- Each half of a gripper's sliding roller floor has two side bars, 15 mm thick, with their centre planes 975 mm apart. This part joins them from below and keeps the half square.
- Each bar offers two M6 threads in its underside, 60 mm apart along the bar, on its centre plane.
- A belt pulls the half at one bar only, with 160 N continuously and 400 N at most. The other bar has to follow.
- A guide carriage on each bar keeps it parallel to its rail, but doesn't stop one bar from running ahead of the other.
- Below the bars there are 15 mm of room, screw heads included.
- Light weight counts: it hangs on a robot.
- 300 a year.

About half the belt's pull must cross to the far bar: 200 N at most. Over 975 mm that bends the tie in its own plane with roughly 98 Nm at each end. A flat strip is stiff in just that direction, and it fits the low room.

It is laser-cut from 5 mm aluminium, 1,000 × 80 mm, and weighs about 1.1 kg. With 1.6 mm washers and 6 mm screw heads it takes 12.6 of the 15 mm below the bars. Stress beside the holes is about 25 MPa.

Two M6 screws at each end, 60 mm apart, turn the strip into a stiff corner; a single screw would be a hinge. At full pull each screw sees about 1.6 kN sideways; in normal running it is about 0.65 kN. The peak is slightly more than the friction under an 8.8 screw holds, about 1.4 kN, and the guide carriages can't share it, since they let one bar run ahead. The corners would slip within their 6.6 mm holes, and the far bar could lag by about 10 mm. So the screws must be class 12.9, on hardened washers and tightened to 16 Nm: they clamp with about 14 kN and, at a friction of 0.15, hold about 2.1 kN.

The model, in FreeCAD:

```python
"""Floor tie. Keeps a floor half square, since its belt pulls on one side only."""

import FreeCAD as App
import Part
from FreeCAD import Vector

CLEAR = {3: 3.4, 4: 4.5, 5: 5.5, 6: 6.6, 8: 9, 10: 11, 12: 13.5, 16: 17.5, 20: 22, 24: 26}
FRAME_AT = 535
ROLLER_PITCH = 60
GUIDE_HIGH = 40
FLOOR_BAR = 15
FLOOR_TIE = 5
FLOOR_TIE_WIDE = 80


def grid(wide, high):
    return [(i * wide / 2, j * high / 2) for i, j in ((1, 1), (-1, 1), (-1, -1), (1, -1))]


def card(wide, high, r, thick):
    blank = Part.makeBox(wide, high, thick, Vector(-wide / 2, -high / 2, 0))
    corners = [e for e in blank.Edges if e.BoundBox.ZLength > thick / 2]
    return blank.makeFillet(r, corners)


FLOOR_BAR_AT = FRAME_AT - GUIDE_HIGH - FLOOR_BAR
FLOOR_TIE_SCREWS = grid(2 * FLOOR_BAR_AT + FLOOR_BAR, ROLLER_PITCH)

thick = FLOOR_TIE

flat = card(2 * (FLOOR_BAR_AT + FLOOR_BAR) + 10, FLOOR_TIE_WIDE, 5, thick)
holes = [Part.makeCylinder(CLEAR[6] / 2, thick + 2, Vector(x, y, -1)) for x, y in FLOOR_TIE_SCREWS]

result = flat.cut(holes)
Part.show(result)
```
